A driverless carrier's drive wheel hangs on a swinging arm. From the wheel axis, a pivot boss 59.8 mm in diameter lies 250 mm to one side at the same height. A spring seat, 92 mm across, lies 118 mm to the other side with its underside 46 mm below the axis, centred 12 mm inboard of the motor's flange face. The motor has a 70 mm spigot and four M6 screws on a 90 mm circle. The gearbox, on the opposite face, shares that bore and has four M10 screws on a 100 mm circle and a 120 mm neck; the wheel's middle is 82 mm outboard of its face. The wheel moves 15 mm up and down. Buffers, 125 mm toward the pivot, end 54 mm below and 70 mm above the axis. The wheel bears up to 5.3 kN. Forty a year.

The wheel stands outside the plate and the spring inside it, so both twist it. In a 20 mm plate that is 5.3 kN x 92 mm + 3.6 kN x 22 mm = 0.57 kNm, or about 50 MPa of shear where the arm is some 100 mm deep. A flat S355 plate is enough.

The head has a radius of 64 mm, which backs the gearbox's neck. At the buffers, half-way to the pivot, 15 mm at the wheel becomes 7.5 mm. The edges there lie 46.5 mm below and 62.5 mm above the axis, just that far from each buffer.

A nose reaches under the spring. By leverage it carries 5.3 x 250 / 368 = 3.6 kN, which bends its 22 mm deep root, 48 mm away, with about 110 MPa.

The plate is laser-cut and drilled. The 70 mm seat is bored only after boss and spring seat are welded on, because welding would move it.

The model, in CadQuery:

```python
"""Rocker. About the wheel's axis; x runs to the pivot."""

import math
import cadquery as cq

CLEAR = {4: 4.5, 5: 5.5, 6: 6.6, 8: 9, 10: 11, 16: 17.5}  # ISO 273 medium clearance holes
PLATE = 8
BEAM_Z0 = 18
BEAM_Z1 = 198
BED_Z = BEAM_Z0 + PLATE
CEILING_Z = BEAM_Z1 - PLATE
WHEEL_Y = 590
WHEEL_D = 200
WHEEL_Z = WHEEL_D / 2
ROCKER_T = 20
ROCKER_ARM = 250
ROCKER_TRAVEL = 15
ROCKER_R = 64
ROCKER_EYE = 46
MOTOR_SPIGOT = 70
MOTOR_PCD = 90
GEAR_PCD = 100
SPRING_AT = (525, WHEEL_Y - 118)
SPRING_L = 120
SEAT_T = 8
SEAT_Z = CEILING_Z - 2 * SEAT_T - SPRING_L
NOSE_REACH, NOSE_DEPTH = 30, (22, 10)  # the rocker's nose: past the spring's axis; at its root and tip
BUFFER = 20
ARM_HOLE = 60


def on_rim(angle):
    a = math.radians(angle)
    return (ROCKER_R * math.cos(a), ROCKER_R * math.sin(a))


gap = BUFFER + ROCKER_TRAVEL / 2
low, high, waist, seat = BED_Z + gap - WHEEL_Z, CEILING_Z - gap - WHEEL_Z, ROCKER_ARM / 2 + BUFFER, SEAT_Z - WHEEL_Z
tip, root = SPRING_AT[1] - WHEEL_Y - NOSE_REACH, -ROCKER_R - 6

rocker = (
    cq.Workplane("XY")
    .moveTo(0, -ROCKER_R)
    .threePointArc(on_rim(-70), (math.sqrt(ROCKER_R**2 - low**2), low))
    .lineTo(waist, low)
    .lineTo(ROCKER_ARM, -ROCKER_EYE)
    .threePointArc((ROCKER_ARM + ROCKER_EYE, 0), (ROCKER_ARM, ROCKER_EYE))
    .lineTo(waist, high)
    .lineTo(math.sqrt(ROCKER_R**2 - high**2), high)
    .threePointArc(on_rim(135), (-ROCKER_R, 0))
    # the nose that carries the spring
    .lineTo(-ROCKER_R, seat + 6)
    .lineTo(root, seat)
    .lineTo(tip, seat)
    .lineTo(tip, seat - NOSE_DEPTH[1])
    .lineTo(root, seat - NOSE_DEPTH[0])
    .close()
    .extrude(ROCKER_T)
)
rocker = (
    rocker.faces(">Z")
    .workplane(origin=(0, 0, 0))
    .pushPoints([(0, 0)])
    .hole(MOTOR_SPIGOT)
    .pushPoints([(ROCKER_ARM, 0)])
    .hole(ARM_HOLE)
    .polarArray(GEAR_PCD / 2, 0, 360, 4)
    .hole(CLEAR[10])
    .polarArray(MOTOR_PCD / 2, 45, 360, 4)
    .hole(6)
)

result = rocker
```
